Design the lowest stage of a diffusion pump's jet stack: it gathers vapour from a 16 mm deep pool of silicone oil at about 220 °C, forms the inner lip of the lowest ring jet, feeds an ejector and lets condensed oil back in. Measured from the flat boiler floor on which it stands, inside a 150 mm bore, it meets three pegs 7 mm wide and 6 mm high, on a 61.9 mm radius at 70°, 180° and 290° from the backing arm; an ejector tube of 16 mm outside diameter, welded into the stage, aimed along the arm at 115.5 mm and reaching 67 mm from the axis; and the next stage, which rests at 248.5 mm and presses with 28 N, its socket 100.7 mm in bore and 8 mm deep, its skirt then widening to 122.7 mm at 38 mm below the seat. A 40 mm chimney passes up the middle, the ring jet needs a gap of 1 to 2 mm, and the stage lifts out for cleaning through a 127 mm bore, which has a slot on the arm's side, 20 mm wide and out to a 68.5 mm radius, for the ejector; we make 300 a year, with no tool above €3,000.

A thin round shell with a narrow head can be spun over simple formers, which suits 300 a year and the tool limit. 3003 spins well, and aluminium carries heat up from the pool, so the neck stays hot. The wall is 1.2 mm, with bends of three thicknesses.

- **Neck:** 100 mm outside, so the next stage's socket has 0.35 mm of play all round. It then flares to 112 mm, which leaves a ring gap of about 1.5 mm under the skirt.
- **Ports:** sixteen holes of 8 mm give 804 mm². The gap has about 540 mm², so the gap meters the vapour.
- **Top opening:** 79.6 mm, which passes vapour round the chimney to the stage above.
- **Foot:** 125 mm, to pass the 127 mm bore. Three notches fit over the pegs, and their uneven angles let the ejector hole face only the arm. That hole is 16.3 mm, because one of 16 mm would leave the 16 mm tube no play; the 0.15 mm all round lets the tube in and is closed by the weld.
- **Oil return:** six 4 mm holes. They end 5.5 mm above the floor and the notches 6.8 mm, so the 16 mm pool seals them all against vapour.

The model, in FreeCAD:

```python
"""Jet base, drawn upside down: z = 0 is the inner face of its head, 247.3 above the boiler floor, and z runs down to the foot."""

import math

import FreeCAD as App
import Part
from FreeCAD import Vector

SHIELD_Z = 1
DIMPLE = 5.5  # the sizes from SHIELD_Z to FLOOR_T add up to the boiler floor's height above the pump's underside
LONG_NUT_H = 20
CLAMP_T = 4
HEATER_H = 12
CLAMP_SPRINGS, CLAMP_SPRING_H = 3, 1  # 1.25 high when free; they keep 1 kN on the heater
LONG_NUT_Z = SHIELD_Z + DIMPLE
CLAMP_Z = LONG_NUT_Z + LONG_NUT_H + CLAMP_SPRINGS * CLAMP_SPRING_H
HEATER_Z = CLAMP_Z + CLAMP_T
BOILER_Z = HEATER_Z + HEATER_H
FLOOR_T = 8
FLOOR_Z = BOILER_Z + FLOOR_T
ARM_Z = 169
JET_T = 1.2
JET_BLEND = 3.6
JET_STEP = 6
JET_NECKS, JET_TOPS, JET_PORTS = (50, 33, 15.7), (302, 366, 430), (16, 12, 6)  # neck radii, tops above the pump's underside, and port counts, lowest stage first
PORT_D, PORT_DOWN, JET_FOOT_R, FEED_D, FEED_UP = 8, 14, 62.5, 4, 3.5
PEGS, NOTCH_D, NOTCH_UP = (70, 180, 290), 9, 2.3  # uneven, so that the ejector can only face the arm
EJECTOR_D = 16
WINDOW_PLAY = 0.3  # on the diameter, so that the ejector goes into its hole for welding


def radial(azimuth, r, z, d):
    """A drill of diameter d that points away from the pump's axis, 4 to each side of r."""
    drill = Part.makeCylinder(d / 2, 8, Vector(r - 4, 0, z), Vector(1, 0, 0))
    drill.rotate(Vector(0, 0, 0), Vector(0, 0, 1), azimuth)
    return drill


def mandrel(points, blend, t=0):
    """The edges of a blended line in the XZ plane, moved by t to its right."""

    def right(direction):
        return Vector(direction.z, 0, -direction.x).normalize() * t

    points = [Vector(x, 0, z) for x, z in points]
    edges = []
    start = points[0] + right(points[1] - points[0])
    for before, corner, after in zip(points, points[1:], points[2:]):
        u = (corner - before).normalize()
        v = (after - corner).normalize()
        half = u.getAngle(v) / 2
        inward = (v - u).normalize()
        setback = blend * math.tan(half)
        arc_start = corner - u * setback + right(u)
        arc_middle = corner + inward * (blend / math.cos(half) - blend) + right(u + v)
        arc_end = corner + v * setback + right(v)
        edges.append(Part.LineSegment(start, arc_start).toShape())
        edges.append(Part.Arc(arc_start, arc_middle, arc_end).toShape())
        start = arc_end
    end = points[-1] + right(points[-1] - points[-2])
    edges.append(Part.LineSegment(start, end).toShape())
    return edges


def spun(points, blend, t):
    inside = mandrel(points, blend)
    outside = mandrel(points, blend, t)
    foot, top = [
        Part.LineSegment(inside[i].Vertexes[i].Point, outside[i].Vertexes[i].Point).toShape()
        for i in (0, -1)
    ]
    profile = Part.Wire(inside + [top] + outside[::-1] + [foot])
    return Part.Face(profile).revolve(Vector(0, 0, 0), Vector(0, 0, 1), 360)


def jet_head(stage):
    """The ported neck, and the shoulder that is the inner lip of the ring nozzle."""
    r = JET_NECKS[stage] - JET_T
    return [(r - 9, 0), (r, 0), (r, 20), (r + JET_STEP, 26)]


BASE_H = JET_TOPS[0] - JET_T - FLOOR_Z
BASE_R = JET_NECKS[0] + JET_STEP - JET_T
JET_BASE = jet_head(0) + [(BASE_R, BASE_H - 86), (JET_FOOT_R - JET_T, BASE_H - 66), (JET_FOOT_R - JET_T, BASE_H)]
VAPOUR_PORTS = [radial(360 * (i + 0.5) / JET_PORTS[0], JET_NECKS[0], PORT_DOWN, PORT_D) for i in range(JET_PORTS[0])]
BASE_FEEDS = [radial(a, JET_FOOT_R, BASE_H - FEED_UP, FEED_D) for a in range(30, 360, 60)]
BASE_NOTCHES = [radial(-a, JET_FOOT_R, BASE_H - NOTCH_UP, NOTCH_D) for a in PEGS]
EJECTOR_HOLE = radial(0, BASE_R + JET_T, JET_TOPS[0] - JET_T - ARM_Z, EJECTOR_D + WINDOW_PLAY)

base = spun(JET_BASE, JET_BLEND, JET_T)
base = base.cut(VAPOUR_PORTS + BASE_FEEDS + BASE_NOTCHES + [EJECTOR_HOLE])

result = base
Part.show(result)
```
